Under a small aircraft's belly, a shallow cover closes a hatch 72 mm wide and 72 long and carries the sensors that look down; 100 are needed a year. From the middle of the hatch's front edge, at belly level, 7.5 mm screw posts for 2.9 mm tapping screws stand 17 mm to each side, 7 and 65 mm back, and end 2.4 mm below the belly; a flow camera's 8 mm lens lies 21 mm back, two 10 mm lidar lenses lie 47 mm back and 13 apart, and two antennas with 11 mm bodies, M6 studs 8 mm long and nuts 2 mm high sit 29 mm to each side, 31.5 back and 2 below, pointing down and 40 degrees aft. Air and water must leave through two 22 x 18 x 2 mm filters centred 13 mm to each side and 6 mm forward, while the landing gear's hub begins 25 mm forward and the body is 81 mm wide.

The parts are light, so the tray needs little strength, but it has raked seats and many openings. Sintered PA12 forms these in one piece without tooling, and it doesn't screen the antennas.

The tray is 4 mm deep with floor and rim 1.6 mm thick. The floor then meets the screw posts just as the rim meets the belly, so the screws don't bend it. At 75 mm wide it laps the hatch by 1.5 mm on each side. It narrows to 54 mm in front and stops 2 mm short of the landing hub.

Lens holes have 0.4 mm of clearance on diameter. Each antenna gets a seat 5 mm thick, square to its stud, with an 11.6 mm recess for its body. With a 3 mm seat, the room cleared for the nut would thin the floor to 0.12 mm at the seat's front edge, too little to sinter soundly; 5 mm leaves the floor its full 1.6 mm there, and 1 mm of stud beyond the nut. Three slots of 18 x 2 mm under each filter drain water and let air out.

The part in CadQuery (millimetres):

```python
"""Sensor tray. The middle of the hatch's front edge, at belly level, lies at (0, 45, 80); x points to port, y aft and z up."""

import math
import cadquery as cq

SIDES = (-1, 1)  # starboard, port
HALF_W = 40.5
TAIL_Y = 128
BELLY_Z = 80
TRAY = [(27, 22), (27, 35), (37.5, 44), (37.5, 120)]
TRAY_Z = 76
TRAY_WALL = 1.6
TRAY_SCREWS = [(x, y) for x in (-17, 17) for y in (52, 110)]
LIDAR_Y, LIDAR_EYES, FLOW_Y, DRAIN_X, DRAIN_Y = 92, 13, 66, 13, 39
STUB_AT = (29, 76.5, 78)
STUB_RAKE = 40
STUB_D = 11
STUB_SEAT = 5  # keeps the nut's room above the floor

rake = math.radians(STUB_RAKE)
STUBS = cq.Plane(origin=(0, *STUB_AT[1:]), xDir=(1, 0, 0), normal=(0, -math.sin(rake), math.cos(rake)))


def rod(d, span):
    """Bosses or holes along the axes of the two stubs."""
    return (
        cq.Workplane(STUBS)
        .workplane(offset=span[0])
        .pushPoints([(side * STUB_AT[0], 0) for side in SIDES])
        .circle(d / 2)
        .extrude(span[1] - span[0])
    )


plan = TRAY + [(-x, y) for x, y in reversed(TRAY)]
bottom = cq.Workplane("XY", origin=(0, 0, TRAY_Z))

pocket = (
    cq.Workplane("XY", origin=(0, 0, TRAY_Z + TRAY_WALL))
    .polyline(plan)
    .close()
    .offset2D(-TRAY_WALL, "intersection")
    .extrude(BELLY_Z - TRAY_Z - TRAY_WALL)
)

tray = (
    bottom.polyline(plan)
    .close()
    .extrude(BELLY_Z - TRAY_Z)
    .edges("|Z")
    .fillet(2)
    .cut(pocket)
    .union(rod(STUB_D + 2, (-6, STUB_SEAT)))
    .cut(cq.Workplane("XY", origin=(0, 0, TRAY_Z)).rect(2 * HALF_W, 2 * TAIL_Y).extrude(-20))
    .cut(rod(STUB_D + 0.6, (-15, 0)))
    .cut(rod(STUB_D + 2, (STUB_SEAT, 15)))
    .cut(rod(6.4, (0, STUB_SEAT)))
)

tray = (
    tray.copyWorkplane(cq.Workplane("XY", origin=(0, 0, TRAY_Z)))
    .pushPoints([(side * LIDAR_EYES / 2, LIDAR_Y) for side in SIDES])
    .circle(10.4 / 2)
    .cutBlind(TRAY_WALL)
    .pushPoints([(0, FLOW_Y)])
    .circle(8.4 / 2)
    .cutBlind(TRAY_WALL)
    .pushPoints(TRAY_SCREWS)
    .circle(3.2 / 2)
    .cutBlind(TRAY_WALL)
    .pushPoints([(side * DRAIN_X, DRAIN_Y + y) for side in SIDES for y in (-4, 0, 4)])
    .slot2D(18, 2)
    .cutBlind(TRAY_WALL)  # drains and vents
)

result = tray
```
